This is the uppermost of three levels in a guarded multirotor. It rings three rotor pairs and ties their cages to the body. From the centre of thrust, with y forward, the rotor axes are at (0, -250) and (±216.5, 125) mm, and the blades reach 127 mm. Each cage has eight uprights every 45°, 3 mm thick, spanning radii 140 to 153 and notched 6.5 mm deep from outside. Six more start at (±48, 156) rearward, (±103, -61) inward and 30° forward, and (±151, -4) rearward and 20° outward.

A removable cover screws down from above with seven M3 screws. Electronics below need access from straight above within x = ±85 for y = -33 to 25 mm, and within x = ±39 from there to y = 117. Two units beside them, out to x = ±80 between y = 36 and 76, slide in sideways under this level. A 28 mm disc hangs under the cover at (-86, -10). Each cage passes up to 5 N of lift into it, and it meets walls first in a bump. Dry days, ten a year; the aircraft must stay under 2.5 kg.

A bump lands on the rings, so I want no joint between ring and body: one piece, laser-cut from 3 mm birch plywood. Plywood keeps this large outline light, and ten a year wouldn't pay for a mould.

The rings run from 140 to 155 mm radius, which leaves 13 mm to the blade tips. Each upright gets a notch 3.25 mm wide for glue, with a widened mouth. In the cages the notches open inward, so 8.5 mm of ring stays whole outside each notch.

The hatch is 204 mm wide, which clears the cover's disc by 2 mm, and 220 mm long, with rounded corners. It tapers forward between the front rings, to 173 mm at y = 25 and 95 mm at y = 117, which still clears the 170 and 78 mm needed there. What remains is a rim that joins the cages and carries the cover. Seven 4.2 mm holes in it take T-nuts from below, because 3 mm of plywood won't hold a thread. At the flanks the hole centres are 8 mm from the hatch, enough for a 9 mm flange. The nose hole is at y = 148, which leaves 8 mm on both sides. At y = 151 its centre would be 5 mm from the front edge, so the flange would stop 0.5 mm short and a prong could split the plywood. I ask the cover's designer to move the cover's nose hole 3 mm back from y = 151 to match.

The part in build123d (millimetres):

```python
"""Top deck."""

import math
from build123d import *

PLY = 3  # birch plywood; set to the measured sheet before cutting
SLOT = PLY + 0.25  # play for glue
LEAD_IN = 0.6  # at the mouth of each notch
ARM = 250
STATIONS = {"front left": (150, 315), "front right": (30, 225), "tail": (270, 90)}  # bearing of the rotor axis, heading of its cage's first upright
RING_OUT, RING_IN = 155, 140
NOSE, NOSE_TANGENT = 156, 150  # the front edge, and where the nose leaves a front ring
KINK_ANGLE, TAIL_JOIN = 247, 47  # where the flank leaves a front ring, and where it meets the tail ring
FLANK = [(102, -57, 25), (97, -104, 40)]
HATCH = [(74, -80, 12), (86, -38, 15), (102, -24, 8), (102, 0, 12), (58, 72, 40), (42, 140, 10)]  # the top deck's opening
TONGUE = [(40, NOSE, 2), (40, 215, 20), (27, 250, 8)]  # the middle deck's nose
LID_SCREWS = [(0, 148), *((way * x, y) for x, y in ((67, 89), (104, 12), (85, -90)) for way in (-1, 1))]
T_NUT_HOLE = 4.2
POST_W = 13
LAP = POST_W / 2
BODY_LEG_HEADING = 70
SIDE_LEG, SIDE_LEG_HEADING, NOSE_POST_X = (103, -61), 150, 48


def polar(radius, angle, centre=(0, 0)):
    return centre[0] + radius * math.cos(math.radians(angle)), centre[1] + radius * math.sin(math.radians(angle))


CENTRES = [polar(ARM, bearing) for bearing, _ in STATIONS.values()]
KINK = polar(RING_OUT, KINK_ANGLE, CENTRES[1])
CAGES = [Pos(*centre) * Rot(0, 0, heading) for centre, (_, heading) in zip(CENTRES, STATIONS.values())]
SPOKE_LINES = [cage * Rot(0, 0, 90 * k) for cage in CAGES for k in range(4)]
SPOKE_POSTS = [line * Pos(RING_IN, 0) for line in SPOKE_LINES]
LEGS = [line * Rot(0, 0, 45) * Pos(RING_IN, 0) for line in SPOKE_LINES]
LEGS += [Pos(way * KINK[0], KINK[1]) * Rot(0, 0, -90 + way * (90 - BODY_LEG_HEADING)) * Pos(RING_IN - RING_OUT, 0) for way in (-1, 1)]
SIDE_LEGS = [Pos(way * SIDE_LEG[0], SIDE_LEG[1]) * Rot(0, 0, 90 + way * (SIDE_LEG_HEADING - 90)) for way in (-1, 1)]
BODY_POSTS = [Pos(way * NOSE_POST_X, NOSE) * Rot(0, 0, -90) for way in (-1, 1)]
UPRIGHTS = LEGS + SPOKE_POSTS + SIDE_LEGS + BODY_POSTS


def outline(points):
    """A closed outline through (x, y) or (x, y, corner radius)."""
    area = sum(a[0] * b[1] - b[0] * a[1] for a, b in zip(points, [*points[1:], points[0]]))
    with BuildSketch() as sketch:
        Polygon(*[p[:2] for p in (points if area > 0 else points[::-1])], align=None)
        for x, y, radius in (p for p in points if len(p) > 2):
            fillet(sketch.vertices().sort_by_distance((x, y, 0))[0], radius)
    return sketch.sketch


def both_sides(points):
    """The right half of an outline, completed by its mirror image in the y axis."""
    return [*points, *((-p[0], *p[1:]) for p in reversed(points) if p[0])]


def both_halves(points):
    """The upper half of an outline, completed by its mirror image in the x axis."""
    return [*points, *((p[0], -p[1], *p[2:]) for p in reversed(points) if p[1])]


def notch(width, depth):
    """A notch from its floor at the origin along +x, with a lead-in at its mouth."""
    half = width / 2
    return outline(both_halves([(0, half), (depth - LEAD_IN, half), (depth + LEAD_IN, half + 2 * LEAD_IN), (depth + LAP + 2, half + 2 * LEAD_IN)]))


def deck_plan(tongue=False):
    """Three rings and the body between them, with a halving notch for each post."""
    leave = polar(RING_OUT - 0.05, NOSE_TANGENT, CENTRES[1])
    nose_x = leave[0] - (leave[1] - NOSE) * math.tan(math.radians(180 - NOSE_TANGENT))
    edge = [(0, -ARM), polar(RING_OUT, TAIL_JOIN, CENTRES[2]), *FLANK[::-1], KINK, CENTRES[1], leave, (nose_x, NOSE)]
    if tongue:
        edge += TONGUE
    body, halving = outline(both_sides(edge)), notch(SLOT, LAP)
    with BuildSketch() as plan:
        add(body)
        with Locations(*CENTRES):
            Circle(RING_OUT)
            Circle(RING_IN, mode=Mode.SUBTRACT)
        with Locations(*[post * Pos(LAP, 0) * Rot(0, 0, 180) for post in UPRIGHTS]):
            add(halving, mode=Mode.SUBTRACT)
    return plan.sketch


plan, hatch = deck_plan(), outline(both_sides(HATCH))
with BuildPart() as deck:
    with BuildSketch():
        add(plan)
        add(hatch, mode=Mode.SUBTRACT)
        with Locations(*LID_SCREWS):
            Circle(T_NUT_HOLE / 2, mode=Mode.SUBTRACT)
    extrude(amount=PLY)

result = deck.part
```
